This part guides the right end of a hand shear's blade beam and holds the cross shaft's round 70 mm bearing boss. Sizes are from the shaft's axis.

- Slider: 40 mm wide, centred, never below 105 up.
- Two gibs beside it: 9 thick, 20 wide, 265 long, tops at 450. M10 setting screws press them 20, 95, 170 and 245 below the top; M6 screws draw them back at 40 and 225.
- Web: 8 thick, flush outside, notched 160 wide to shaft height, and below that in a round of radius 52 about the shaft.
- Strap, outside: M8 at 60 each way, 442 up.
- Clamp cam, inside: M10 at 60 in front, 340 up; 6 mm pin at 66.6 in front, 323.8 up.
- Stop lug: M8 from the front, 80 out, 305 up.

The bed's shelf, on the inner face 147 up, presses down with 1,954 N while the shaft pulls up. A lock behind, 330 up, can carry 4,700 N. 300 a year.

Shaft and guides must keep their places under load, so one plate holds both: two posts on a round tongue. It is laser-cut from 20 mm S235, drilled and tapped.

The slot is 60 mm wide. Slider and gibs fill 58 mm, which leaves about 1 mm behind each gib for setting. The floor is 75 mm above the shaft, 30 mm under the slider's lowest place, with 4 mm corners.

The gib screws run through the posts edgewise, and that sets the thickness: an 11 mm hole leaves 4.5 mm on each side. Each post is 50 mm deep. The outer 25 mm are drilled clear and the inner 25 mm tapped M10, so the thread holds the screw close to the gib. The M6 screws have recesses for their heads.

The tongue has a radius of 52 mm and leaves about 17 mm around the boss. Its hole is 70.4 mm, so the boss slips in for welding. The strap's threads are 12 mm deep and blind. A 14 mm sling hole is in the front post.

The model, in CadQuery:

```python
"""Right upright."""

from math import cos, radians, sin, tan
import cadquery as cq

SIDES = (-1, 1)
SHAFT_Z = 690
CORNER_R = 4
POST_T = 20
POST_Y = 80
POST_TOP = {-1: 1040, 1: 1140}
TONGUE_R = 52
SLOT_Y, SLOT_FLOOR = 30, 765
SLING_D, SLING_Y, SLING_DROP = 14, -50, 145
STRAP_DROP = 8
STRAP_SCREW_Y = 60
STRAP_TAP = 12
BOSS_D = 70
DOWEL_PRESS = 0.03
SLIDER_W = 40
GIB_PLAY = 0.02
GIB_PLAIN = 25
GIB_FIRST, GIB_PITCH, GIB_ROW = 20, 75, 4
GIB_SCREWS = [GIB_FIRST + GIB_PITCH * k for k in range(GIB_ROW)]  # down from the top of the post
GIB_Y = SLIDER_W / 2 + GIB_PLAY
KEEPERS = (40, 225)
KEEPER_RECESS_D = 11
KEEPER_RECESS = 8.5
SPIGOT_PLAY = 0.4
STOP_LUG_Z = 995
STOP_LUG_TAP = 11
CAM_Y = -60
CAM_Z = 1030
CAM_PHASE = 77
CAM_SWING = 110
CAM_SLOT_R = 17.5
CAM_PIN_D = 6
PITCH = {6: 1, 8: 1.25, 10: 1.5, 12: 1.75, 16: 2}
TAP_DRILL = {6: 5, 8: 6.8, 10: 8.5, 12: 10.2, 16: 14}
CLEAR = {6: 6.6, 8: 9, 10: 11, 12: 13.5}


def hanging(radius, angle):
    """y and z of a point that hangs under an axis, swung so many degrees to the front."""
    return -radius * sin(radians(angle)), -radius * cos(radians(angle))


CAM_PIN = hanging(CAM_SLOT_R, CAM_PHASE - CAM_SWING / 2)


def both_halves(half):
    """A symmetric outline from its right half, given from the bottom up."""
    return [*half, *[(-u, v) for u, v in reversed(half)]]


def facing(at, way):
    """A plane whose z axis points that way; on the post's edges its x axis runs down the post."""
    return cq.Plane(origin=at, xDir=(0, 1, 0) if way[0] else (0, 0, -1), normal=way)


def drill_point(d):
    return d / 2 / tan(radians(59))


def core_depth(d, depth):
    """To the tip of the tap drill, which runs three pitches past a blind thread."""
    return depth + 3 * PITCH[d] + drill_point(TAP_DRILL[d])


def blind_thread(d, depth):
    """The room of a tapped hole, down from z = 0."""
    core, tip = TAP_DRILL[d] / 2, core_depth(d, depth)
    return (
        cq.Workplane("XZ")
        .polyline([(0, 0), (0, -tip), (core, drill_point(2 * core) - tip), (core, -depth), (d / 2, -depth), (d / 2, 0)])
        .close()
        .revolve(360, (0, 0, 0), (0, 1, 0))
        .val()
    )


side = 1

top = POST_TOP[side] - SHAFT_Z
back = cq.Workplane("YZ", origin=(-POST_T / 2, 0, 0))
front = cq.Workplane("YZ", origin=(POST_T / 2, 0, 0))

plate = (
    back.polyline(both_halves([(POST_Y, 0), (POST_Y, top), (SLOT_Y, top), (SLOT_Y, SLOT_FLOOR - SHAFT_Z)]))
    .close()
    .extrude(POST_T)
    .edges("|X")
    .edges(">>Z[1]")
    .fillet(CORNER_R)
    .union(back.circle(TONGUE_R).extrude(POST_T))
)
plate = plate.copyWorkplane(front).pushPoints([(0, 0)]).hole(BOSS_D + SPIGOT_PLAY)
plate = plate.copyWorkplane(front).pushPoints([(SLING_Y, top - SLING_DROP)]).hole(SLING_D)

for end in SIDES:
    edge = cq.Workplane(facing((0, end * POST_Y, top), (0, end, 0)))
    plate = (
        plate.copyWorkplane(edge)
        .pushPoints([(drop, 0) for drop in GIB_SCREWS])
        .cboreHole(10, CLEAR[10], GIB_PLAIN, POST_Y - GIB_Y)  # M10 in the half next to the gib
    )
    plate = (
        plate.copyWorkplane(edge)
        .pushPoints([(drop, 0) for drop in KEEPERS])
        .cboreHole(CLEAR[6], KEEPER_RECESS_D, KEEPER_RECESS, POST_Y - GIB_Y)
    )
    strap_screw = facing((side * POST_T / 2, end * STRAP_SCREW_Y, top - STRAP_DROP), (side, 0, 0))
    plate = plate.cut(cq.Workplane(obj=blind_thread(8, STRAP_TAP).moved(cq.Location(strap_screw))))

if side > 0:
    plate = (
        plate.copyWorkplane(front)
        .pushPoints([(CAM_Y, CAM_Z - SHAFT_Z)])
        .hole(10)  # M10 for the cam's shoulder screw
    )
    plate = (
        plate.copyWorkplane(front)
        .pushPoints([(CAM_Y + CAM_PIN[0], CAM_Z + CAM_PIN[1] - SHAFT_Z)])
        .hole(CAM_PIN_D - DOWEL_PRESS)
    )
    stop_lug = facing((0, -POST_Y, STOP_LUG_Z - SHAFT_Z), (0, -1, 0))
    plate = plate.cut(cq.Workplane(obj=blind_thread(8, STOP_LUG_TAP).moved(cq.Location(stop_lug))))

result = plate
```
